Two rods link a robot's rocking track modules to a balance bar at its stern, one on each side. Each has a ball-joint head at either end.

With the hull level the joint centres are 288.5 mm apart. The heads are tapped M10 along the rod. Their end faces lie 27 mm from the joint centre and are 16 mm across; the thread breaks into the joint's recess 12 mm from that centre, and nothing may stick out there.

The upper head is screwed home once. The lower one sets the hull's level: it needs a little adjustment either way, and must then stay put.

The rod pushes and pulls with up to 1,465 N, and it hangs in mud and spray. Yearly need: 120.

Length has to be set at one end only, so the two ends differ. At the top an M10 end 13 mm long lets the rod's shoulder seat hard on the head. At the bottom the M10 end is 21 mm long and the shoulder stands 8 mm off the head. A thin 5 mm lock nut fits in that gap with 3 mm to spare.

Both threads end 14 mm from the joint centre, 2 mm short of the recess, so the rod can be shortened by 2 mm before it shows there.

The body is 14 mm, which gives a 2 mm shoulder round the thread and stays within the heads' 16 mm faces. Each thread runs out in a groove 3 mm wide and 7.8 mm across, so that nut and head can come right up. That groove is the weakest section: 1,465 / 47.8 mm² = 31 MPa, little for C45.

It is a plain turned part, zinc-plated 5 to 8 µm thick and passivated. Blackening would miss the need: mud and spray soon wash the oil out of it, and the C45 and its threads then rust. The M10 threads are cut to 6g before plating, which leaves 0.032 mm on their pitch diameter; 8 µm of zinc takes up 4 × 0.008 = 0.032 mm, so it mustn't be thicker. The lock nut is bought zinc-plated too.

The part in build123d (millimetres):

```python
"""Rod. From the lower joint at z = 0 to the upper one; M10 at both ends, cut to 6g before zinc plating."""

import math
from build123d import *

PIN_AT = (80, 53)
HEAD_AT = (318, 216)
ROD_D = 14
ROD_THREADS = (13, 21)
ROD_ADJUST = 8
ROD_L = math.dist(PIN_AT, HEAD_AT)
HEAD_NECK = 27


def turned(profile):
    """The half section of a turned piece, from (radius, z) corners."""
    with BuildSketch(Plane.XZ) as half:
        with BuildLine():
            Polyline(*profile, close=True)
        make_face()
    return half.sketch


r, top, low = ROD_D / 2, ROD_L - HEAD_NECK, HEAD_NECK + ROD_ADJUST
upper, lower = top + ROD_THREADS[0], low - ROD_THREADS[1]
with BuildPart() as rod:
    revolve(turned([(0, lower), (4, lower), (5, lower + 1), (5, low - 3), (3.9, low - 3), (3.9, low), (r, low), (r, top), (3.9, top), (3.9, top + 3), (5, top + 3),
                    (5, upper - 1), (4, upper), (0, upper)]), Axis.Z)

result = rod.part
```
